- Holds the drive battery of a tracked carrier on the hull floor.
- Battery: 270 mm along the machine, 520 across, 220 high; 42 kg. It is lowered in from above.
- Datum: the battery's middle, on the top of the floor.
- Floor: flat 2 mm mild steel sheet, to which the tray is joined permanently.
- Two hold-down straps, 30 mm wide, cross the battery lengthwise, 170 mm to either side of the middle. Their feet rest 50 mm above the floor and need M6 threads 154 mm ahead of and behind the middle.
- Load: the battery's weight, and about 130 N lengthwise when the machine stops at 0.15 g on a 10 degree slope, plus jolts.
- Dry, inside a closed hull. 100 a year.

The tray must stop the battery sliding and give the straps something to pull on. Folded 2 mm S235 does both and welds to the hull floor.

Inside, it measures 272 x 522 mm, which leaves 1 mm round the battery. The front and rear walls rise 50 mm and turn outward into 32 mm flanges at the height of the strap feet. Four 8.7 mm holes in them take pressed-in M6 nuts, 308 mm apart lengthwise and 340 mm across. The two end walls carry no strap, so they are only 25 mm high. All walls stop short of the corners, so each folds freely.

A 190 x 440 mm opening in the bottom saves 1.3 kg and still leaves a 40 mm ledge under every edge of the battery.

The model, in OpenSCAD:

```openscad
// Battery tray.

$fn = 96;
eps = 0.01;

CLINCH_SHANK = 8.7;  // for the M6 tray screws
BEND_R = 2;
BATTERY = [270, 520, 220];
TRAY_T = 2;
TRAY_PLAY = 1;
TRAY_H = 50;
TRAY_FLANGE = 32;
TRAY_LEDGE = 40;
WINDOW_R = 20;
BATTERY_STRAP_Y = 170;
TRAY_HALF = BATTERY[0] / 2 + TRAY_PLAY + TRAY_T;
TRAY_SCREW_X = TRAY_HALF + TRAY_FLANGE / 2;

reach = TRAY_HALF + TRAY_FLANGE;
half_y = BATTERY[1] / 2 + TRAY_PLAY + TRAY_T;
inset = BEND_R + 2 * TRAY_T;

function polar(length, angle) = length * [cos(angle), sin(angle)];

// The direction from b to a, in degrees.
function bearing_of(a, b) = atan2(a[1] - b[1], a[0] - b[0]);

// One face of a bend at p, between a and b; side is 1 for the left face, -1 for the right.
function bend(a, p, b, thickness, radius, side) =
    let (
        way = bearing_of(p, a),
        turn = (bearing_of(b, p) - way + 540) % 360 - 180,
        s = sign(turn),
        right_r = radius + (turn > 0 ? thickness : 0),
        centre = p + polar(right_r / cos(turn / 2), way + turn / 2 + 90 * s),
        r = radius + (side == s ? 0 : thickness),
        steps = ceil($fn * abs(turn) / 360)
    )
    [for (k = [0 : steps]) centre + polar(r, way - 90 * s + turn * k / steps)];

// The section of a bent sheet that lies to the left of a line of points, with one inner radius.
module folded(points, thickness, radius = BEND_R) {
    last = len(points) - 1;
    first_way = bearing_of(points[1], points[0]);
    last_way = bearing_of(points[last], points[last - 1]);
    right = [
        points[0],
        for (i = [1 : last - 1])
            each bend(points[i - 1], points[i], points[i + 1], thickness, radius, -1),
        points[last]
    ];
    left = [
        points[0] + polar(thickness, first_way + 90),
        for (i = [1 : last - 1])
            each bend(points[i - 1], points[i], points[i + 1], thickness, radius, 1),
        points[last] + polar(thickness, last_way + 90)
    ];
    polygon([each right, for (i = [len(left) - 1 : -1 : 0]) left[i]]);
}

module trough() {
    rotate([90, 0, 0])
        linear_extrude(2 * (half_y - inset), center = true)
            folded([
                [-reach, TRAY_H - TRAY_T],
                [-TRAY_HALF, TRAY_H - TRAY_T],
                [-TRAY_HALF, 0],
                [TRAY_HALF, 0],
                [TRAY_HALF, TRAY_H - TRAY_T],
                [reach, TRAY_H - TRAY_T]
            ], TRAY_T);
}

module ends() {
    rotate([90, 0, 90])
        linear_extrude(2 * (TRAY_HALF - inset), center = true)
            folded([
                [-half_y, TRAY_H / 2],
                [-half_y, 0],
                [half_y, 0],
                [half_y, TRAY_H / 2]
            ], TRAY_T);
}

module window() {
    translate([0, 0, -eps])
        linear_extrude(TRAY_T + 2 * eps)
            offset(r = WINDOW_R)
                square([
                    BATTERY[0] - 2 * TRAY_LEDGE - 2 * WINDOW_R,
                    BATTERY[1] - 2 * TRAY_LEDGE - 2 * WINDOW_R
                ], center = true);
}

difference() {
    union() {
        trough();
        ends();
    }
    window();
    for (x = [-1, 1] * TRAY_SCREW_X, y = [-1, 1] * BATTERY_STRAP_Y)
        translate([x, y, TRAY_H - TRAY_T - eps])
            cylinder(d = CLINCH_SHANK, h = TRAY_T + 2 * eps);
}
```
